- Floating middle piece of the coupling between a motor shaft and its 18-bit encoder, where one count is 0.0014°. It must allow for small offsets of the two shafts and have no play in rotation.
- Neighbours: two steel bars on the shaft ends, crossed at 90°. Each is 5 wide within 0.003, 27 long and 4 thick, with a hub of 16 diameter in the middle. The edges that enter the ring first are sloped, which makes the bar 0.6 narrower on each side at its face.
- Datum: midway between the bars, whose faces are 2.5 apart.
- Room: 31 diameter.
- Up to 3000 rpm and 100 °C; greased once, for life.
- The encoder is pushed on without sight of the coupling.
- 20,000 a year.

Play is the enemy: 0.01 mm in a slot would let this ring turn by about 0.05°, or some 30 counts. The slots are therefore narrower than the bars, 4.965 mm against 5, and grip them lightly.

PPS with 40% glass, in a sliding grade, runs well on steel and grows little more than steel does, so the grip survives at 100 °C. The ring is moulded, but a mould's scatter would exceed the grip, so the slots' flanks are milled.

It is 25 mm outside and 8 mm high, with a slot 3.6 mm deep in each face, one across the other. The 0.8 mm between the slots' floors leaves 0.85 mm of end play on each side. The 17 mm bore fits over the 16 mm hubs, which hold the ring near the centre, and sloped slot mouths guide the bars in.

No spring follows wear, so life must be tested.

The model, in CadQuery:

```python
"""Slider."""

import math
import cadquery as cq

LEAD_IN = 0.5
BAR_L = 27
BAR_W = 5
SLIDER_D, SLIDER_IN, SLIDER_H, SLOT_DEEP = 25, 17, 8, 3.6  # the bars' hubs keep the slider within its lead-ins
SLOT_GRIP = 0.035  # greased; glass-filled PPS grows little more than steel, so the widest slot still grips the thinnest bar at 100 C
SLOT_W = BAR_W - SLOT_GRIP


def slope(angle):
    return math.tan(math.radians(angle))


half = [(SLOT_W / 2, SLOT_DEEP), (SLOT_W / 2, LEAD_IN), (SLOT_W / 2 + LEAD_IN, 0)]
lean = SLIDER_H / 2 * slope(1)
slider = (
    cq.Workplane("XZ")
    .polyline([(SLIDER_D / 2, 0), (SLIDER_D / 2 - lean, SLIDER_H / 2), (SLIDER_IN / 2 + lean, SLIDER_H / 2),
               (SLIDER_IN / 2, 0), (SLIDER_IN / 2 + lean, -SLIDER_H / 2), (SLIDER_D / 2 - lean, -SLIDER_H / 2)])
    .close()
    .revolve(360, (0, 0), (0, 1))
)
for way, plane in ((-1, "YZ"), (1, "XZ")):
    flank = [(across, way * (SLIDER_H / 2 - deep)) for across, deep in half]
    slot = (
        cq.Workplane(plane)
        .polyline([*flank, *[(-across, z) for across, z in flank[::-1]]])
        .close()
        .extrude(BAR_L, both=True)
    )
    slider = slider.cut(slot)

result = slider
```
